Design the top plate of a mower's cutting deck, 300 a year, which carries a 33 kg engine on welded stands and two 30 mm cross tubes in wet grass and grit. From the spindle axis (x right, y forward, z up from the top face): side plates stand at x ±411; the cross tubes lie on the top face at y −113 and 95, and between them the side plates rise at least 10 mm above it; the spindle housing is 66 mm wide with four M8 bolts on a 90 mm circle; rubber guards bear at y ±470 on five M8 bolts each, 190 mm apart, at z 36.5 behind and −24.5 in front, where steel must back the guard to z −45. Sockets reach engine bolts at (±112, −168) and (±112, −288) and generator bolts at (187, −347) and (113, −419) from below; M8 bolts hold the tank at (−368, 22) and (−194, 22) and the exhaust at (119, 427) and (181, 427); 30 mm posts are welded in by their 16 mm spigots at (−205, −203) and (−290, −443).

One sheet can carry both guards, because their bolt lines lie on opposite sides of the plate. The rear edge is bent up 52 mm above the top face, and the front edge down to 45 mm below it, which is also the steel that the front guard needs behind it. Both bends stiffen the plate across its 822 mm.

It is laser-cut from 3 mm S235 and bent at an inside radius of 3 mm. The cross tubes and stands take the engine's weight, so the plate itself can stay thin.

The spindle housing gets a 66.4 mm hole, and its position comes from the same cut as its bolt holes. Six 26 mm holes let a socket through to the engine's and generator's bolts, and drain the deck behind the rear tube. Between the tubes these holes would leave water standing 10 mm deep round the spindle housing before it runs over the side plates, so two 12 mm holes, at (±390, −60), drain it there. The posts get 16.3 mm holes to locate them for welding.

The outline and the large openings are broken by 0.3 mm, since hands meet them when the deck is cleaned.

CAD program (OpenSCAD, mm):

```openscad
// Deck top.

$fn = 96;
eps = 0.01;

SIDES = [1, -1];  // right, left
CLEAR_8 = 9;  // clearance hole
EDGE = 0.3;  // cut edges that a hand meets are broken by so much: the flat blank is brushed on both sides
SEAT_HOLE = 21;  // holes up to this size hold a fastener or drain water: they are drawn square

function polar(radius, degrees, centre = [0, 0]) = centre + radius * [cos(degrees), sin(degrees)];

// The direction from a to b, in degrees.
function bearing_of(a, b) = atan2(b[1] - a[1], b[0] - a[0]);

function circle_of(diameter, count, first = 0) =
    [for (k = [0 : count - 1]) polar(diameter / 2, first + 360 * k / count)];

function corners_of(width, height) =
    [for (c = [[1, 1], [-1, 1], [-1, -1], [1, -1]]) [c[0] * width / 2, c[1] * height / 2]];

DECK_TOP = 130;
DECK_T = 3;
DECK_HALF = 411;
SPINDLE = [0, 443];
DECK_REACH = 470;  // from the spindle to the face that carries a guard
DECK_LIP = 85;  // the front edge backs its guard down to here, and a tube between the side plates backs the rear one: the 45 that hang free can't span the 65 to a swinging knife
GUARD_TOP = 182;
FRONT_GUARD_TOP = 121;
GUARD_STRIP = [820, 31];
GUARD_BOLTS = [for (k = [-2 : 2]) 190 * k];
GUARD_BOLT_DOWN = GUARD_STRIP[1] / 2;
CRANK = [0, 215];
ENGINE_FEET = [224, 120];
GENERATOR = [150, 60];
GENERATOR_EARS = 104;
GENERATOR_TURN = bearing_of(GENERATOR, CRANK) - 90;  // the ears lie across the belt
CASE_D = 66;
CASE_BOLTS = 90;
IDLER_PIVOT = [-205, 240];
SPRING_POST = [-290, 0];
TANK = [137, 375, 176];
TANK_AT = [-281, 425];
TANK_STRAP_Y = 465;
TANK_STRAP_T = 3;
STRAP = [40, 26];
OUTLET = [150, 312, 70];
STAY = [90, 34, 3];
STAY_Y = 850;
STAY_PITCH = 62;

BEND_R = DECK_T;  // inside the bend
back = BEND_R + DECK_T;  // from the sharp line to where the bend starts

ENGINE_BOLTS = [for (p = corners_of(ENGINE_FEET[0], ENGINE_FEET[1])) CRANK + p];
TANK_FOOT = TANK[0] / 2 + 0.5 + TANK_STRAP_T + STRAP[1] / 2 + 2;
TANK_BOLTS = [for (s = SIDES) [TANK_AT[0] + s * TANK_FOOT, TANK_STRAP_Y]];
STAY_BOLTS = [for (s = SIDES) [OUTLET[0] + s * STAY_PITCH / 2, STAY_Y + 0.6 * STAY[1]]];
rise = GUARD_TOP - DECK_TOP + DECK_T;

// The sheet cut across its width, with broken edges.
module section() {
    hull() {
        square([2 * DECK_HALF - 2 * EDGE, DECK_T], center = true);
        square([2 * DECK_HALF, DECK_T - 2 * EDGE], center = true);
    }
}

// Round holes, from z = 0 down through the sheet; the large ones have broken edges.
module pierce(points, d) {
    for (p = points) translate([p[0], p[1], 0]) {
        translate([0, 0, -DECK_T - eps]) cylinder(d = d, h = DECK_T + 2 * eps);
        if (d > SEAT_HOLE) {
            translate([0, 0, -EDGE])
                cylinder(r1 = d / 2, r2 = d / 2 + EDGE + eps, h = EDGE + eps);
            translate([0, 0, -DECK_T - eps])
                cylinder(r1 = d / 2 + EDGE + eps, r2 = d / 2, h = EDGE + eps);
        }
    }
}

// A bend and a leg down to depth, from the sharp line along X, with the guard's bolt holes. +Y is outside.
module fold(depth, bolt_down) {
    difference() {
        union() {
            translate([0, -back, -back]) rotate([90, 0, 90])
                rotate_extrude(angle = 90)
                    translate([BEND_R + DECK_T / 2, 0]) rotate(90) section();
            hull() {
                translate([0, -DECK_T / 2, -depth + EDGE])
                    linear_extrude(depth - EDGE - back + eps) section();
                translate([0, -DECK_T / 2, -depth])
                    linear_extrude(EDGE)
                        square([2 * DECK_HALF, DECK_T - 2 * EDGE], center = true);
            }
        }
        rotate([-90, 0, 0]) pierce([for (x = GUARD_BOLTS) [x, bolt_down]], CLEAR_8);
    }
}

module deck() {
    difference() {
        union() {
            translate([0, 0, -DECK_T / 2]) rotate([90, 0, 0])
                linear_extrude(2 * (DECK_REACH - back + eps), center = true) section();
            translate([0, -DECK_REACH, -DECK_T]) rotate([180, 0, 0])
                fold(rise, rise - GUARD_BOLT_DOWN);
            translate([0, DECK_REACH, 0])
                fold(DECK_TOP - DECK_LIP, DECK_TOP - FRONT_GUARD_TOP + GUARD_BOLT_DOWN);
        }
        pierce([[0, 0]], CASE_D + 0.4);
        pierce(circle_of(CASE_BOLTS, 4, 45), CLEAR_8);
        translate([0, -SPINDLE[1], 0]) {
            pierce(ENGINE_BOLTS, 26);  // a socket reaches the engine's bolts; the holes also drain the deck behind the rear tube
            pierce([for (s = SIDES) polar(s * GENERATOR_EARS / 2, GENERATOR_TURN, GENERATOR)], 26);  // and the generator's
            pierce(concat(TANK_BOLTS, STAY_BOLTS), CLEAR_8);
            pierce([IDLER_PIVOT, SPRING_POST], 16.3);
        }
        pierce([for (s = SIDES) [s * 390, -60]], 12);  // drains between the cross tubes, where the side plates hold the water in
    }
}

deck();
```
